Everything in a 1U splice box rides on this sliding tray. From the centre plane, the front panel's back and the tray's underside: the housing's sides stand 434 mm apart, and ledges carry the tray from 205 out, widened to 198 over their first 8 mm. Guides sit 7.1 up, 46 to 62 back. The mouth is 37.8 high, up to a lip; it is 434 wide for the first 12.5 up, and 406 above that, between two lock tabs. It must travel about 180 mm, stop, and lift out by hand. The panel takes M3 screws 209 out and 7 up, and its lower flange runs beneath, within 197 out. Cassettes sit on an M5 stud 127 back, keyed by 3 mm holes 73 to each side. M20 and M25 cables enter at the rear, left or right, each with a yarn clamp on two M3 screws 18 apart; an earth lead needs an M4. Loads are 30 N on the cassettes while open and 100 N on a cable. Dry rooms; 4,000 a year.

Turret-punched and folded 1.0 mm DC01, powder-coated, suits a wide tray with many small forms. The pan is 432.8 wide, 0.6 clear a side, and its 6.5 mm sides pass 0.6 under the guides. The 30 N and the tray's own weight bend it with about 2.7 N·m at the mouth, roughly 90 MPa if the full width shares the load; a test must confirm that.

Two lanced barbs, 186 mm back, reach 0.9 mm down and meet the widened ledges after 178 mm. Lifting the front frees them. The rear wall, 402 x 37, then passes the mouth.

The M25 entry is a slot open at the top, so a gland drops in with its cable; the M20 is a hole. On the right, both are half-sheared knock-outs. Collars drawn from the sheet give the clamps' M3 screws and the M4 screw 2.1 mm of thread where 1.0 would be too little. The front edge is hemmed, and two half-sheared pegs key the lower cassette.

The model, in CadQuery:

```python
"""Drawer."""

import cadquery as cq

SIDES = (-1, 1)
T, BEND_R = 1.0, 1.0  # sheet of housing, drawer and panel, and its inside radius
CORNER_R = 2
CLINCH = {3: (4.2, 6.3, 1.5), 4: (5.4, 7.9, 2)}  # thread: hole in the sheet, body, height
COLLAR_H = 1.1  # tapped collars, drawn from the sheet
DRAWER_Z = 2
PAN_W, PAN_D, PAN_SIDE_H, PAN_SIDE_FRONT = 432.8, 243, 6.5, 7.5
BARB_X, BARB_Y, BARB_W, BARB_L, BARB_ANGLE = 201, 186, 6, 7, 7.5
PAN_TAB_X, PAN_TAB_W, PAN_TAB_H, PAN_TAB_CHAMFER = 208, 12, 12, 2.5
ARM_X, HEM_X, HEM_Y, HEM_R, HEM_L = 200, 195, 14.5, 0.5, 5
PAN_HOLE, PAN_HOLE_X, PAN_HOLES_Y = 4, 201, (24, 31, 38, 172, 198)
BRIDGE_L, BRIDGE_W, BRIDGE_H = 16, 4, 2.5
BRIDGES = ((178, 102, 90), (178, 198, 90), (103, 195, 0))  # x, y, angle
SHEAR_H = 0.6  # pegs that key the lower cassette
WALL_W, WALL_H, WALL_GAP = 402, 37, 3  # the rear wall passes between the lock tabs and under the lip
ENTRY_Z, ENTRIES = 19, {20: 118.5, 25: 171}  # gland's thread: x on both sides
ENTRY_PLAY, KNOCK_H = 0.5, 0.6  # the left entries are open, the right ones shut by half-sheared knock-outs
TIE_HOLE, TIE_PITCH, TIE_COUNT = 4.5, (10, 8), (10, 2)
EARTH_X, EARTH_D = -75, 4  # earth screw on a bare pad of the rear wall
STRAP_Y, STRAP_SCREW, STRAP_PITCH = 215, 3, 18  # a yarn clamp's place on the pan, in line with each entry
LOCK_X = 209
SCREW_Z = 9
STACK_Y = 127
STUD_D = 5
PEG_X = 73
PEG_D = 2.4
STRAP_HOLES = [s * x + u * STRAP_PITCH / 2 for s in SIDES for x in ENTRIES.values() for u in SIDES]


def folded(plane, end, corner, height):
    """The section of a bent sheet: a floor from end to the outer corner, and an upright there."""
    d = 1 if corner > end else -1
    outer = T + BEND_R
    return (
        plane.moveTo(end, 0)
        .lineTo(corner - d * outer, 0)
        .tangentArcPoint((corner, outer), relative=False)
        .lineTo(corner, height)
        .lineTo(corner - d * T, height)
        .lineTo(corner - d * T, outer)
        .tangentArcPoint((corner - d * outer, T), relative=False)
        .lineTo(end, T)
        .close()
    )


def tie_bridge():
    half, top = BRIDGE_L / 2, BRIDGE_L / 2 - BRIDGE_H
    arch = [(-half, 0), (-top, BRIDGE_H), (top, BRIDGE_H), (half, 0)]
    return (
        cq.Workplane("XZ")
        .polyline(arch + [(x, z + T) for x, z in reversed(arch)])
        .close()
        .extrude(BRIDGE_W / 2, both=True)
    )


pan = cq.Workplane("XY")
rear = cq.Workplane("XZ", origin=(0, PAN_D, 0))
bridge = tie_bridge()

# Pan with low sides, and the arms that reach the panel
front = cq.Workplane("XZ", origin=(0, PAN_SIDE_FRONT, 0))
left, right = [
    folded(front, 0, s * PAN_W / 2, PAN_SIDE_H).extrude(PAN_SIDE_FRONT + WALL_GAP - PAN_D) for s in SIDES
]
drawer = left.union(right).edges("|X and >Z").fillet(CORNER_R)
drawer = drawer.cut(pan.box(2 * ARM_X, 2 * (HEM_Y + T), T, centered=(True, True, False)))

# Hemmed front edge
hem_top = 2 * (T + HEM_R)
hem = (
    cq.Workplane("YZ")
    .moveTo(HEM_Y + T, 0)
    .lineTo(HEM_Y, 0)
    .threePointArc((HEM_Y - HEM_R - T, hem_top / 2), (HEM_Y, hem_top))
    .lineTo(HEM_Y + HEM_L, hem_top)
    .lineTo(HEM_Y + HEM_L, hem_top - T)
    .lineTo(HEM_Y, hem_top - T)
    .threePointArc((HEM_Y - HEM_R, hem_top / 2), (HEM_Y, T))
    .lineTo(HEM_Y + T, T)
    .close()
    .extrude(HEM_X, both=True)
)
drawer = drawer.union(hem)

# Tabs for the panel
for s in SIDES:
    side = cq.Workplane("YZ", origin=(s * PAN_TAB_X, 0, 0))
    drawer = drawer.union(folded(side, PAN_SIDE_FRONT, 0, PAN_TAB_H).extrude(PAN_TAB_W / 2, both=True))
drawer = drawer.edges("|Y and >Z").chamfer(PAN_TAB_CHAMFER)
drawer = drawer.cut(
    cq.Workplane("XZ")
    .pushPoints([(s * LOCK_X, SCREW_Z - DRAWER_Z) for s in SIDES])
    .circle(CLINCH[3][0] / 2)
    .extrude(-T)
)

# Rear wall, with the cable entries and the earth screw's collar
wall = folded(cq.Workplane("YZ"), PAN_D - WALL_GAP, PAN_D, WALL_H).extrude(WALL_W / 2, both=True)
drawer = drawer.union(wall).edges("|Y and >Z").fillet(CORNER_R)
drawer = (
    drawer.cut(
        rear.pushPoints([(-ENTRIES[25], WALL_H)])
        .slot2D(2 * (WALL_H - ENTRY_Z) + 25 + ENTRY_PLAY, 25 + ENTRY_PLAY, 90)
        .extrude(T)
    )
    .cut(rear.pushPoints([(-ENTRIES[20], ENTRY_Z)]).circle((20 + ENTRY_PLAY) / 2).extrude(T))
    .cut(rear.center(0, ENTRY_Z).rarray(*TIE_PITCH, *TIE_COUNT).circle(TIE_HOLE / 2).extrude(T))
)
for d, u in ENTRIES.items():
    r = (d + ENTRY_PLAY) / 2
    drawer = drawer.union(rear.pushPoints([(u, ENTRY_Z)]).circle(r).extrude(T + KNOCK_H))
    drawer = drawer.cut(rear.pushPoints([(u, ENTRY_Z)]).circle(r).extrude(KNOCK_H))
for d, plane, places in (
    (EARTH_D, rear, [(EARTH_X, ENTRY_Z)]),
    (STRAP_SCREW, pan, [(u, STRAP_Y) for u in STRAP_HOLES]),
):
    drawer = drawer.union(plane.pushPoints(places).circle((d + T) / 2).extrude(T + COLLAR_H))
    drawer = drawer.cut(plane.pushPoints(places).circle(d / 2).extrude(T + COLLAR_H))

# Barbs, lanced downward
for s in SIDES:
    barb = cq.Workplane("XY", origin=(s * BARB_X, BARB_Y, 0)).box(BARB_W, BARB_L, T, centered=(True, False, False))
    hinge_y = BARB_Y + BARB_L
    drawer = drawer.cut(barb).union(barb.rotate((0, hinge_y, T / 2), (1, hinge_y, T / 2), BARB_ANGLE))

# Holes, tie bridges and pegs in the pan
drawer = drawer.cut(
    pan.pushPoints([(s * PAN_HOLE_X, y) for s in SIDES for y in PAN_HOLES_Y]).circle(PAN_HOLE / 2).extrude(T)
)
window = pan.box(BRIDGE_L, BRIDGE_W, T, centered=(True, True, False))
for s in SIDES:
    for u, v, angle in BRIDGES:
        drawer = drawer.cut(window.rotate((0, 0, 0), (0, 0, 1), angle).translate((s * u, v, 0)))
        drawer = drawer.union(bridge.rotate((0, 0, 0), (0, 0, 1), angle).translate((s * u, v, 0)))
pegs = [(s * PEG_X, STACK_Y) for s in SIDES]
drawer = (
    drawer.cut(pan.pushPoints([(0, STACK_Y)]).circle(STUD_D / 2).extrude(T))
    .union(pan.pushPoints(pegs).circle(PEG_D / 2).extrude(T + SHEAR_H))
    .cut(pan.pushPoints(pegs).circle(PEG_D / 2).extrude(SHEAR_H))
)

result = drawer
```
